- Locks the zero setting of a dial indicator by finger force, pulling a small steel shoe down onto the dial's rim.
- Datum: the outside of the aluminium case, on the screw's axis; the case has an M2.5 x 0.45 thread through its 4 mm wall.
- Shoe: 0.8 mm thick with a 2.7 mm hole; its outer face is 1.8 mm above the datum.
- Inside, another screw's head lies 4.5 mm below the datum.
- The dial's rim swells outward from 6.4 mm to one side of the axis.
- Fingers give about 120 N mm, which should make some 230 N of pull. Half a turn must free the rim.
- The shoe tilts slightly as it grips.
- Bench use, oily hands; 50,000 a year.

To get 120 N mm from two fingertips I want a wide head: 8.8 mm, which still leaves 2 mm to where the rim swells. It is 3.1 mm thick, with 40 straight serrations 0.2 mm deep.

If that whole face rubbed on the shoe, friction would eat the torque, and the tilting shoe would catch its edge. So only a 4.4 mm collar, 0.3 mm high, bears on the shoe. At 230 N its 9.5 mm² carry 24 MPa.

The stud is 5.8 mm long and ends 4.0 mm below the case's surface, which uses nearly the whole wall but stays clear of the screw head inside. Its first 1.2 mm is relieved to 1.87 mm, which keeps the thread out of the shoe. The pull there is 230 / 2.75 = 84 MPa, easy for brass.

It is turned from C360 and nickel-plated.

The part in FreeCAD (millimetres):

```python
"""Clamp screw. z = 0 is the collar's face, which bears on the shoe 1.8 mm above the case's surface; the head points to +z."""

from math import cos, radians, sin
import FreeCAD as App
import Part
from FreeCAD import Vector


def polar(r, angle):
    return r * cos(radians(angle)), r * sin(radians(angle))


TIP_THREAD = 2.5
TIP_PITCH = 0.45
RELIEF = 1.2
KNOB_CHAMFER = 0.3
KNURL_DEPTH = 0.2
BEZEL_D = 57
CLAMP_D = 8.8
CLAMP_H = 3.1
CLAMP_TEETH = 40
CLAMP_STUD = 5.8
COLLAR_D, COLLAR_H = 4.4, 0.3  # the head bears on this collar only


def turned(profile):
    """A round piece from its (radius, z) outline."""
    points = [Vector(r, 0, z) for r, z in profile]
    face = Part.Face(Part.makePolygon(points + points[:1]))
    return face.revolve(Vector(0, 0, 0), Vector(0, 0, 1), 360)


def serrations(d, teeth, depth):
    """The corners of a straight knurl's section."""
    step = 360 / teeth
    return [polar(d / 2 - drop, (i + share) * step) for i in range(teeth) for drop, share in ((depth, 0), (0, 0.35), (0, 0.65))]


def stud(length):
    """Outline of an M2.5 stud below z = 0, from its tip to the shoulder, with a relief."""
    r, core = TIP_THREAD / 2, TIP_THREAD / 2 - 0.7 * TIP_PITCH
    return [(0, -length), (core, -length), (r, r - core - length), (r, -RELIEF), (core, -RELIEF), (core, 0)]


def head(d, h):
    return [(d / 2 - KNOB_CHAMFER, 0), (d / 2, KNOB_CHAMFER), (d / 2, h - KNOB_CHAMFER), (d / 2 - KNOB_CHAMFER, h), (0, h)]


CLAMP = [*stud(CLAMP_STUD), (COLLAR_D / 2, 0), (COLLAR_D / 2, COLLAR_H), *[(r, z + COLLAR_H) for r, z in head(CLAMP_D, CLAMP_H)]]
body = turned(CLAMP)

corners = [Vector(x, y, -BEZEL_D) for x, y in serrations(CLAMP_D, CLAMP_TEETH, KNURL_DEPTH)]
knurl = Part.Face(Part.makePolygon(corners + corners[:1])).extrude(Vector(0, 0, 2 * BEZEL_D))

result = body.common(knurl)
Part.show(result)
```
